- Structural part of a plug-in fan module: slides into a switch's bay, closes its mouth with an earthed, air-open guard (no 5 mm ball passes).
- Datum, mm: x from bay centreline, y inward from front face, z from underside.
- Bay 41.3 wide, 41.6 high; side rails from y 49.8, undersides z 8.5.
- Fan 40 x 40 x 20: axis z 21, outlet y 11; M3 screws on a 32 square reach 5 past the outlet.
- Panel screw at x -23.7, z 30.5: 4.3 spigot, flared in. Panel pip at x -23.7, z 11.2 needs a 1.6 hole.
- Handle feet 8.6 x 4.2 at x 0, z 20.8 ± 16.4; size 2 screws from behind.
- Plastic housing on the floor, y 31.4 to 63.9; size 2 countersunk screws from below, heads 3.8, at x ±13.7, y 48.9.
- 100 N outward on the handle, panel screw tight.
- 60,000 a year.

Sheet on both sides of the fan would measure 40 + 2 x 0.76 = 41.52, too wide for the bay. So the fan stays bare at its sides, and one blank of 0.76 DC01 steel, zinc plated, forms floor, grille, ear and short flanges. At 60,000 a year it comes off a progressive die.

- **Guard:** 60 square holes of 3.8 with 0.95 webs, wider than the sheet is thick. Four blank cells seat the handle.
- **Fan:** two lugs fold from the top flange and two are lanced from the floor under the fan. Collars 0.9 high give each 1.66 of M3 thread.
- **Ear:** it continues the grille flat to x -27. The screw lies 3.2 outside the side wall, so 100 N bends the ear there with at least 320 N mm. A toe of the left wall, 0.05 behind the sheet and 16.5 high, backs it.
- **Guides:** 8.2 high, 0.3 under the rails.

The part in FreeCAD (millimetres):

```python
"""Carrier."""

import math

import FreeCAD as App
import Part
from FreeCAD import Vector

T, BEND_R, K_FACTOR, RELIEF = 0.76, 0.4, 0.38, 0.4  # sheet and bends
RO = T + BEND_R
ALLOWANCE = math.pi / 2 * (BEND_R + K_FACTOR * T)
WIDTH, HEIGHT, LENGTH = 41, 41.3, 63.5
AXIS_Z, FAN_Y = 21, 11  # the fan's axis and its outlet face
FLAT_X, BOX_Y = WIDTH / 2 - RO, FAN_Y - RO  # where the side bends and the lugs' bends begin
CELL, CELL_PITCH, CELLS, CELL_R, FIELD_R = 3.8, 4.75, 8, 0.3, 2
FIELD = (CELLS - 1) * CELL_PITCH + CELL
GRILLE_Z = 20.8  # 0.2 low, to keep one thickness from the top bend
EAR_X, EAR_R, THUMB_X, THUMB_Z, PIP_Z, PIP_D = -27, 1, -23.7, 30.5, 11.2, 1.6
EAR_HOLE, EAR_SINK = 4.4, 5.1
SIDE_DEPTH, SIDE_R = 10.2, 1
WALL_Y, WALL_H = 1.8, 20.5  # left wall: one half from the top, one from the floor
TOE_Y, TOE_Z = T + 0.05, (22, 38.5)  # the upper half's toe backs the ear against a pull of 100 N on the handle
LIP_X, LIP_Y, LIP_H = FLAT_X - T - 0.1, (2.9, 8.4), 4.5  # two lips inside the right flange
FOLD_X = LIP_X - RELIEF  # where the grille's two long bends end
FLOOR_X, GUIDE_Y, GUIDE_H, GUIDE_R = 19.7, 48.3, 8.2, 1.5
TOP_LUG_X, FLOOR_LUG_X, LUG_END, LUG_CORNER = (12, LIP_X), (13.4, LIP_X), 2.9, 1.4
M3_COLLAR = 0.9  # height of the lugs' tapped collars: 3.3 pitches of thread with the sheet
HANDLE_PITCH = 32.8
HANDLE_HOLE = 2.4
FAN_PITCH = 32
FAN_LOW, FAN_HIGH = AXIS_Z - FAN_PITCH / 2, AXIS_Z + FAN_PITCH / 2
HOUSING_SCREWS = [(-13.7, 48.9), (13.7, 48.9)]  # from below; they clamp the base between the floor and the cover's bosses
FLOOR_HOLE = 2.8
FLOOR_SINK = 3.9

X, Y, Z = Vector(1, 0, 0), Vector(0, 1, 0), Vector(0, 0, 1)


def mirrored(points):
    """A whole outline from its right half."""
    return points + [(-x, y) for x, y in reversed(points)]


def sheet(points, z):
    """A horizontal panel with its underside at z."""
    outline = [Vector(x, y, z) for x, y in points]
    return Part.Face(Part.makePolygon(outline + outline[:1])).extrude(Z * T)


def edges_along(solid, axis, toward=Vector()):
    """The straight edges along an axis, only the farthest ones if a direction is given."""
    edges = [e for e in solid.Edges if abs(e.tangentAt(e.FirstParameter).dot(axis)) > 0.99]
    far = max(e.CenterOfMass.dot(toward) for e in edges)
    return [e for e in edges if e.CenterOfMass.dot(toward) > far - 1e-6]


def unfolded(height):
    """The flat length of a flange, from the start of its bend."""
    return ALLOWANCE + height - RO


def flange(start, end, up, height, radius=0, cut=0):
    """A right-angle bend along a panel's edge, which has the panel on its left, and the leg that rises from it."""
    start, end = Vector(*start), Vector(*end)
    width = (end - start).Length
    section = Part.makePolygon(
        [Vector(0, 0, 0), Vector(0, 0, T), Vector(width, 0, T), Vector(width, 0, 0), Vector(0, 0, 0)]
    )
    leaf = Part.Face(section).revolve(Vector(0, 0, RO), X, 90)
    if height > RO:
        leg = Part.makeBox(width, T, height - RO, Vector(0, BEND_R, RO))
        if radius:
            leg = leg.makeFillet(radius, edges_along(leg, Y, Z))
        if cut:
            leg = leg.makeChamfer(cut, edges_along(leg, Y, Z))
        leaf = leaf.fuse(leg)
    along = (start - end).normalize()
    leaf.Placement = App.Placement(end, App.Rotation(along, up.cross(along), up, "ZXY"))
    return leaf


def grille_cells():
    """Middles of the holes; the handle's legs stand on four blank cells."""
    last = CELLS - 1
    return [((i - last / 2) * CELL_PITCH, (k - last / 2) * CELL_PITCH) for i in range(CELLS) for k in range(CELLS)
            if not (k in (0, last) and abs(i - last / 2) < 1)]


def rounded_square(x, z, size, radius):
    """A square block through the grille, placed from the middle of its field."""
    block = Part.makeBox(size, T, size, Vector(x - size / 2, 0, GRILLE_Z + z - size / 2))
    return block.makeFillet(radius, edges_along(block, Y))


def countersunk(point, direction, hole, sink):
    """A screw hole through the sheet with a 90 degree countersink at the point."""
    cone = Part.makeCone(sink / 2, hole / 2, (sink - hole) / 2, point, direction)
    return Part.makeCylinder(hole / 2, T, point, direction).fuse(cone)


def floor_edge():
    """The floor's right edge, between the reliefs of the box and of the guide."""
    front, rear = BOX_Y + 2 * RELIEF, GUIDE_Y - 2 * RELIEF
    return [(FLAT_X, front), (FLOOR_X, front), (FLOOR_X, rear), (FLAT_X, rear)]


up, down, back = Z, -Z, Y
flanges = [
    flange((-FLAT_X, RO, 0), (FOLD_X, RO, 0), up, RO),  # floor to grille
    flange((FOLD_X, RO, HEIGHT), (-FLAT_X, RO, HEIGHT), down, RO),  # top to grille
    flange((FLAT_X, 0, HEIGHT - RO), (FLAT_X, 0, RO), back, SIDE_DEPTH, SIDE_R),  # right flange
    flange((LIP_X, LIP_Y[0], 0), (LIP_X, LIP_Y[1], 0), up, LIP_H, SIDE_R),  # its two lips
    flange((LIP_X, BOX_Y, HEIGHT), (LIP_X, LIP_Y[0], HEIGHT), down, LIP_H, SIDE_R),
    flange((-FLAT_X, BOX_Y, 0), (-FLAT_X, WALL_Y, 0), up, WALL_H, RELIEF),  # left wall
    flange((-FLAT_X, WALL_Y, HEIGHT), (-FLAT_X, BOX_Y, HEIGHT), down, WALL_H, RELIEF),
    flange((FLAT_X, GUIDE_Y, 0), (FLAT_X, LENGTH, 0), up, GUIDE_H, GUIDE_R),  # rear guides
    flange((-FLAT_X, LENGTH, 0), (-FLAT_X, GUIDE_Y, 0), up, GUIDE_H, GUIDE_R),
]
for side in (1, -1):  # the fan's four lugs
    x0, x1 = sorted(side * x for x in TOP_LUG_X)
    flanges.append(flange((x0, BOX_Y, HEIGHT), (x1, BOX_Y, HEIGHT), down, HEIGHT - FAN_HIGH + LUG_END, LUG_CORNER))
    x0, x1 = sorted(side * x for x in FLOOR_LUG_X)
    flanges.append(flange((x1, BOX_Y, 0), (x0, BOX_Y, 0), up, FAN_LOW + LUG_END, cut=LUG_CORNER))
front, floor_y = [(-FLAT_X, RO), (FOLD_X, RO), (FOLD_X, LIP_Y[0]), (LIP_X, LIP_Y[0])], LIP_Y[1] + 2 * RELIEF

# floor
floor = sheet([*front, (LIP_X, floor_y), (FLAT_X, floor_y), *mirrored([*floor_edge(), (FLAT_X, LENGTH)])], 0)
lance = Part.makeBox(  # where the lower lugs come from
    FLOOR_LUG_X[1] - FLOOR_LUG_X[0], unfolded(FAN_LOW + LUG_END), T, Vector(FLOOR_LUG_X[0], BOX_Y, 0)
)
lance = lance.makeChamfer(LUG_CORNER, edges_along(lance, Z, Y))
floor = floor.cut(lance).cut(lance.mirror(Vector(0, 0, 0), X))

# top flange
top = sheet([*front, (LIP_X, BOX_Y), (-FLAT_X, BOX_Y)], HEIGHT - T)

# grille and ear
ear = Part.makeBox(-EAR_X, T, HEIGHT - 2 * (RO + RELIEF), Vector(EAR_X, 0, RO + RELIEF))
ear = ear.makeFillet(EAR_R, edges_along(ear, Y, -X))
grille = Part.makeBox(2 * FLAT_X, T, HEIGHT - 2 * RO, Vector(-FLAT_X, 0, RO)).fuse(ear)
field = rounded_square(0, 0, FIELD, FIELD_R)
cells = Part.makeCompound([rounded_square(x, z, CELL, CELL_R) for x, z in grille_cells()]).common(field)
handle_holes = [
    Part.makeCylinder(HANDLE_HOLE / 2, T, Vector(0, 0, GRILLE_Z + z), Y)
    for z in (-HANDLE_PITCH / 2, HANDLE_PITCH / 2)
]
pip_hole = Part.makeCylinder(PIP_D / 2, T, Vector(THUMB_X, 0, PIP_Z), Y)
ear_hole = countersunk(Vector(THUMB_X, T, THUMB_Z), -Y, EAR_HOLE, EAR_SINK)
grille = grille.cut(cells)
for hole in [*handle_holes, pip_hole, ear_hole]:
    grille = grille.cut(hole)

carrier = floor.fuse(top).fuse(grille)
for leaf in flanges:
    carrier = carrier.fuse(leaf)

# toe
toe = Part.makeBox(T, WALL_Y - TOE_Y, TOE_Z[1] - TOE_Z[0], Vector(-WIDTH / 2, TOE_Y, TOE_Z[0]))
carrier = carrier.fuse(toe)

# M3 collars
fan_screws = [Vector(x, FAN_Y, z) for x in (-FAN_PITCH / 2, FAN_PITCH / 2) for z in (FAN_LOW, FAN_HIGH)]
for point in fan_screws:
    carrier = carrier.fuse(Part.makeCylinder((3 + T) / 2, T + M3_COLLAR, point, -Y))
carrier = carrier.removeSplitter()
for point in fan_screws:
    carrier = carrier.cut(Part.makeCylinder(3 / 2, T + M3_COLLAR, point, -Y))

for x, y in HOUSING_SCREWS:
    carrier = carrier.cut(countersunk(Vector(x, y, 0), Z, FLOOR_HOLE, FLOOR_SINK))

result = carrier
Part.show(result)
```
